- Holds a 100 W servomotor on a reducer housing in a robot's elbow, and centres it. The motor's shaft carries the wave generator of a strain wave gear, which tolerates almost no offset.
- Datum: the motor's flange face, z toward the reducer.
- Motor: 60 mm square, 0.75 kg; pilot 50 mm, 2.5 long; flange 6 thick with four M5 clearance holes on a 70 mm circle, at 45°.
- Shaft: 10 mm to z = 10, where the wave generator's 17 mm hub begins.
- Housing: a 96 mm recess from z = 7 to its floor at z = 12, bored true to the gear; four M5 threads on an 82 mm circle, 20° off the motor's sides.
- A 10 × 22 × 7 lip seal must keep the gear's grease from the motor.
- Torque: 0.93 N m peak. Pilot play: at most 0.02 mm.
- Yearly need: 1,500.

Centring decides this part. I make it a plain disc, 12 mm thick, whose rim is the pilot: 95.98 mm in the 96 mm recess. The rim and the motor's 50 mm seat are turned in one chucking, so the only errors between motor and housing are the two small plays. A laser-cut plate would need separate boring and dowels to do the same.

The torque is under 1 N m, so 6061 aluminium bar is ample and turns quickly.

The motor's seat is 3 mm deep, which clears its 2.5 mm pilot. Behind it a 22 mm bore takes the seal from z = 3 to 10 and still clears the 17 mm hub. The motor's M5 × 16 screws get 10 mm of thread, twice their diameter. The housing screws pass through 5.5 mm holes, and their heads lie beside the motor's square body, where a key can reach them.

The part in build123d (millimetres):

```python
"""Roll motor plate. Its rim is the pilot, and is turned in one chucking with the motor's seat.

The motor's flange face lies at z = 70 here, so every level is 70 more than in the brief; z points toward the reducer in both."""

import math
from dataclasses import dataclass
from build123d import *

def ring(d, count, start=0.0, centre=(0, 0)):
    return [(centre[0] + d / 2 * math.cos(a), centre[1] + d / 2 * math.sin(a)) for a in (math.radians(start + 360 * k / count) for k in range(count))]


def outline(points):
    """A polygon through (u, v) or (u, v, corner radius)."""
    with BuildSketch() as sketch:
        with BuildLine():
            Polyline(*[p[:2] for p in points], close=True)
        make_face()
        for u, v, radius in (p for p in points if len(p) == 3):
            fillet(sketch.vertices().sort_by_distance((u, v, 0))[0], radius)
    return sketch.sketch


def spun(profile, place=Location()):
    """A profile of (radius, level) or (radius, level, corner radius), revolved about the z of place."""
    with BuildPart() as solid:
        revolve((Plane.XZ * outline(profile)).faces(), Axis.Z)
    return place * solid.part


def spot(side, level, point=(0, 0)):
    """A place on a face that looks to side, such as "-Y", at that level of the axis; point gives the other two coordinates in their order."""
    k = "XYZ".index(side[1])
    origin, normal = [*point], [0, 0]
    origin.insert(k, level)
    normal.insert(k, int(side[0] + "1"))
    return Plane(tuple(origin), x_dir=(0, 1, 0) if k == 0 else (1, 0, 0), z_dir=tuple(normal)).location


def rod(d, start, end, place=Location(), edge=0):
    rim = (edge,) if edge else ()
    return spun([(0, start), (d / 2, start, *rim), (d / 2, end, *rim), (0, end)], place)


def block(x0, x1, y0, y1, z0, z1, edge=0):
    with BuildPart() as box:
        with Locations(((x0 + x1) / 2, (y0 + y1) / 2, (z0 + z1) / 2)):
            Box(x1 - x0, y1 - y0, z1 - z0)
        if edge:
            fillet(box.edges(), edge)
    return box.part


PITCH = {3: 0.5, 4: 0.7, 5: 0.8, 6: 1, 8: 1.25, 10: 1.5}
CLEARANCE = {3: 3.4, 4: 4.5, 5: 5.5, 6: 6.6, 8: 9, 10: 11}
COUNTERBORE = {3: 6.5, 4: 8, 5: 10, 6: 11, 8: 15, 10: 18}
LEAD, DRILL_POINT = 0.5, 140  # lead-in chamfer of fits and turned edges
CLOSE_SLIP = 0.02  # play of the pilots that centre the roll motor on its strain wave gear
SEAL_RAMP = (1.5, 25)  # a seal track starts so much lower a side, under the free lip, and rises at this angle


@dataclass
class Feature:
    name: str
    side: str
    level: float

    def depth(self, floor):
        return (self.level - floor) * int(self.side[0] + "1")

    def sunk(self, profile, points):
        """A profile of (radius, depth), revolved at each point."""
        cutter = spun([(r, -depth) for r, depth in profile], Rot(0, 0, 17))
        return [spot(self.side, self.level, p) * cutter for p in points]


@dataclass
class Drilled(Feature):
    """Holes of full diameter down to floor; seat is a counterbore (diameter, floor)."""
    points: list
    d: float
    floor: float
    seat: tuple = None
    point = DRILL_POINT

    def drill(self):
        """The drill's diameter, and the depth of its full diameter."""
        return self.d, self.depth(self.floor)

    def room(self):
        (drill, deep), top = self.drill(), self.depth(self.seat[1]) if self.seat else -0.5
        profile = [(0, -0.5), *([(self.seat[0] / 2, -0.5), (self.seat[0] / 2, top)] if self.seat else []), (self.d / 2, top), (self.d / 2, self.depth(self.floor))]
        if drill < self.d:
            profile += [(drill / 2, self.depth(self.floor)), (drill / 2, deep)]
        return self.sunk(profile + [(0, deep + drill / 2 / math.tan(math.radians(self.point / 2)))], self.points)


@dataclass
class Tapped(Drilled):
    fine: float = None

    @property
    def pitch(self):
        return self.fine or PITCH[self.d]

    def drill(self):
        return round(self.d - self.pitch + 0.01, 1), self.depth(self.floor) + 2 * self.pitch


def machine(features):
    """Cuts the features out of the part that is being built."""
    for feature in features:
        add(feature.room(), mode=Mode.SUBTRACT, clean=False)


@dataclass
class Turning:
    """A turned body along z from start. Steps are (diameter, up to), or (diameter, up to, diameter there) for a cone; every outside corner has a lead-in."""
    start: float
    outside: list
    inside: list = None
    recess: tuple = None  # a groove in the bore: diameter, from, to
    ramp: tuple = None  # the end of a track that enters a lip seal: diameter, level
    groove: tuple = None  # a groove in the outside: diameter, from, to

    def line(self, steps, way):
        points, z = [], self.start
        for k, (d, end, *cone) in enumerate(steps):
            first, last = d / 2, (cone or [d])[0] / 2
            before = steps[k - 1][::2][-1] / 2 if k else first - way
            after = steps[k + 1][0] / 2 if k + 1 < len(steps) else last - way
            leads = [LEAD if d >= 9.5 - 4 * (way > 0) and way * (r - other) > LEAD else 0 for r, other in ((first, before), (last, after))]
            points += self.corner(first, z, leads[0], way, 1) + self.corner(last, end, leads[1], way, -1)[::-1]
            z = end
        return [p for p, q in zip(points, points[1:] + [None]) if p != q]

    def corner(self, r, level, lead, way, onward):
        """From the end face at that level to the round face."""
        if self.ramp and level == self.ramp[1] and abs(2 * r - self.ramp[0]) < LEAD:
            foot = self.ramp[0] / 2 - SEAL_RAMP[0]
            return [(foot, level), (r, level + onward * (r - foot) / math.tan(math.radians(SEAL_RAMP[1])))]
        return [(r - way * lead, level), (r, level + onward * lead)]

    def lines(self):
        return self.line(self.outside, 1), self.line(self.inside or [(0, self.outside[-1][1])], -1)

    def section(self):
        outer, inner = self.lines()
        return (Plane.XZ * outline(outer + inner[::-1])).faces()


@dataclass
class Screws:
    """A set of screws whose heads bear at a level and look to a side."""
    size: int
    length: float
    side: str
    level: float
    points: list
    standard: str = "ISO4762"
    washer: tuple = None  # under each head: standard, bore, outside, thick

    @property
    def seat(self):
        """The level at which the heads, or their washers, bear."""
        return self.level - (self.washer[3] if self.washer else 0) * int(self.side[0] + "1")

    def reach(self, extra):
        return self.level - (self.length + extra) * int(self.side[0] + "1")

    def tapped(self, name, level, side=None):
        """Their threads, in the face at that level."""
        return Tapped(name, side or self.side, level, self.points, self.size, round(self.reach(1.6 * PITCH[self.size]), 2))

    def passing(self, name, far, sunk_from=None, side=None):
        """Their clearance holes down to the far face, counterbored from a level if the heads are sunk."""
        seat = (self.washer[2] + 1 if self.washer else COUNTERBORE[self.size], self.seat) if sunk_from is not None else None
        return Drilled(name, side or self.side, sunk_from if seat else self.seat, self.points, CLEARANCE[self.size], far - 0.5 * int(self.side[0] + "1"), seat)

    def places(self):
        return [spot(self.side, self.level, p) for p in self.points]


@dataclass(frozen=True)
class Motor:
    """AC servomotor with brake and absolute encoder. Its shaft points along z from the flange's face, its plugs along x."""
    frame: int
    flange: int
    pilot: tuple  # diameter, long
    circle: int
    screw: int
    shaft: tuple  # diameter, long, thread in its end
    key: tuple  # wide, long, from z
    stack: tuple  # lengths of stator, brake and encoder
    plugs: tuple  # diameter of the power plug and of the encoder plug, and how far they stand out

    def plug_ends(self):
        stator, brake, encoder = self.stack
        return [(self.frame / 2 + self.plugs[2], 0, z) for z in (self.plugs[0] / 2 + 3 - stator, -stator - brake - encoder / 2)]

    def screws(self, length, side, face, centre):
        return Screws(self.screw, length, side, face + self.flange * int(side[0] + "1"), ring(self.circle, 4, 45, centre))


ROLL_MOTOR = Motor(60, 6, (50, 2.5), 70, 5, (8, 25, 3), (2, 10, 13), (36, 22, 16), (12, 10, 14))
KEY_DEPTHS = {2: (1.2, 1), 3: (1.8, 1.4), 5: (3, 2.3), 6: (3.5, 2.8)}  # DIN 6885: in the shaft, in the hub
ROLL_MOTOR_SEAL = (10, 22, 7)
R_HOUSING_BACK = 82
R_MOTOR_FACE = 70
R_PLATE_D = 96
R_PLATE_SCREWS = Screws(5, 20, "-Z", R_MOTOR_FACE, ring(82, 4, 20))
R_MOTOR_SCREWS = ROLL_MOTOR.screws(16, "-Z", R_MOTOR_FACE, (0, 0))
R_SEAL_AT = R_MOTOR_FACE + 3
R_PLATE = Turning(R_MOTOR_FACE, [(R_PLATE_D - CLOSE_SLIP, R_HOUSING_BACK)], [(ROLL_MOTOR.pilot[0], R_SEAL_AT), (ROLL_MOTOR_SEAL[1], R_HOUSING_BACK)])
R_PLATE_CUTS = [R_PLATE_SCREWS.passing("plate screws", R_HOUSING_BACK), Tapped("motor screws", "-Z", R_MOTOR_FACE, R_MOTOR_SCREWS.points, 5, R_HOUSING_BACK + 2)]


def make_sleeve(d, bore, start, end):
    return spun([(bore / 2, start), (d / 2, start), (d / 2, end), (bore / 2, end)])


blank = R_PLATE
cuts = R_PLATE_CUTS
teeth = None
keyway = None

with BuildPart() as piece:
    revolve(blank.section(), Axis.Z)
    if blank.recess:
        add(rod(*blank.recess), mode=Mode.SUBTRACT)
    if blank.groove:
        add(make_sleeve(2 * blank.groove[0], *blank.groove), mode=Mode.SUBTRACT)
    if teeth:
        extrude(teeth.gaps(), teeth.end - teeth.start, dir=(0, 0, 1), mode=Mode.SUBTRACT)
    if keyway:
        bore, wide, start, end = keyway
        add(block(0, bore / 2 + KEY_DEPTHS[wide][1], -wide / 2, wide / 2, start, end), mode=Mode.SUBTRACT)
    machine(cuts)

result = piece.part
```
